This piece closes the rear of a small tilting camera housing and keeps the focused module in place for good. Use the crossing of tilt axis (x) and line of sight (z) as the origin.

It meets the front half on the plane z = 0, where that half is 18 mm across and has two holes at y ±5.9, 1.6 mm wide and 3 mm deep. The front half's 3 mm stubs cross this plane along x, from x ±8 outward. The module is 8 mm square with its rear face at z -0.2, and its flat cable leaves to the rear near y -2.6. The housing tilts through 50° about x, inside a body that leaves 0.4 mm round a 9 mm radius. It is never opened again. Yearly need: 100,000.

The housing turns about x in a close opening, so the back is half a sphere of 9 mm radius: its outline stays the same at every tilt. The wall is 1 mm, moulded in ABS like the front half, so solvent can weld the rims together. That costs no screws and suits a housing that stays shut.

Two 1.5 mm pegs, 2.6 mm long, enter the front half's holes with 0.1 mm of play and hold the halves in line while the solvent sets.

Two ribs rise to z -0.2 and back the module, so it can't slide rearward out of focus. Notches of 3.1 mm in the rim fit over the lower half of the stubs. The cable leaves through a 6 x 1.2 mm slot, which opens along the line of draw, so the mould needs no slide.

The part in build123d (millimetres):

```python
"""Camera back. Located by two pegs and solvent-bonded at the rim, which locks the focused module in."""

import math
from build123d import *

WALL = 1.0
PLAY = 0.1
CAMERA_R = 9
SENSOR_BACK = -0.2
STUB_D = 3
CAMERA_PEG_Y, CAMERA_PEG_D, FLEX_Y = 5.9, 1.6, -2.6


def tan(degrees):
    return math.tan(math.radians(degrees))


def slab(x0, x1, y0, y1, z0, z1):
    return Solid.make_box(abs(x1 - x0), abs(y1 - y0), abs(z1 - z0), Plane((min(x0, x1), min(y0, y1), min(z0, z1))))


def rod(x, y, z0, z1, d):
    return Solid.make_cylinder(d / 2, abs(z1 - z0), Plane((x, y, min(z0, z1))))


def cross_rod(x0, x1, y, z, d):
    return Solid.make_cylinder(d / 2, abs(x1 - x0), Plane((min(x0, x1), y, z), z_dir=(1, 0, 0)))


def pad(x0, x1, y0, y1, root, tip, draft=0.6):
    """A drafted rib or block, with these sizes at its tip."""
    grow, up = abs(tip - root) * tan(draft), 1 if tip > root else -1
    w, l = abs(x1 - x0), abs(y1 - y0)
    corner = (min(x0, x1) - grow, max(y0, y1) + grow if up > 0 else min(y0, y1) - grow, root)
    return Solid.make_wedge(w + 2 * grow, abs(tip - root), l + 2 * grow, grow, grow, grow + w, grow + l, Plane(corner, x_dir=(1, 0, 0), z_dir=(0, -up, 0)))


def flex_slot():
    return slab(-3, 3, FLEX_Y - 0.6, FLEX_Y + 0.6, -CAMERA_R - 1, -3)


with BuildPart() as room:
    Sphere(CAMERA_R - WALL)
    for s in (1, -1):
        add([pad(s * 2.2, s * 3.2, -0.6, 3, -CAMERA_R, SENSOR_BACK), pad(-1.2, 1.2, s * (CAMERA_PEG_Y - 1.2), s * CAMERA_R, -CAMERA_R, 0)], mode=Mode.SUBTRACT)
with BuildPart() as back:
    Sphere(CAMERA_R, arc_size1=-90, arc_size2=0, align=None)
    add([room.part, flex_slot(), *(cross_rod(s * 6, s * 10, 0, 0, STUB_D + PLAY) for s in (1, -1))], mode=Mode.SUBTRACT)
    add([rod(0, s * CAMERA_PEG_Y, 0, 2.6, CAMERA_PEG_D - PLAY) for s in (1, -1)])

result = back.part
```
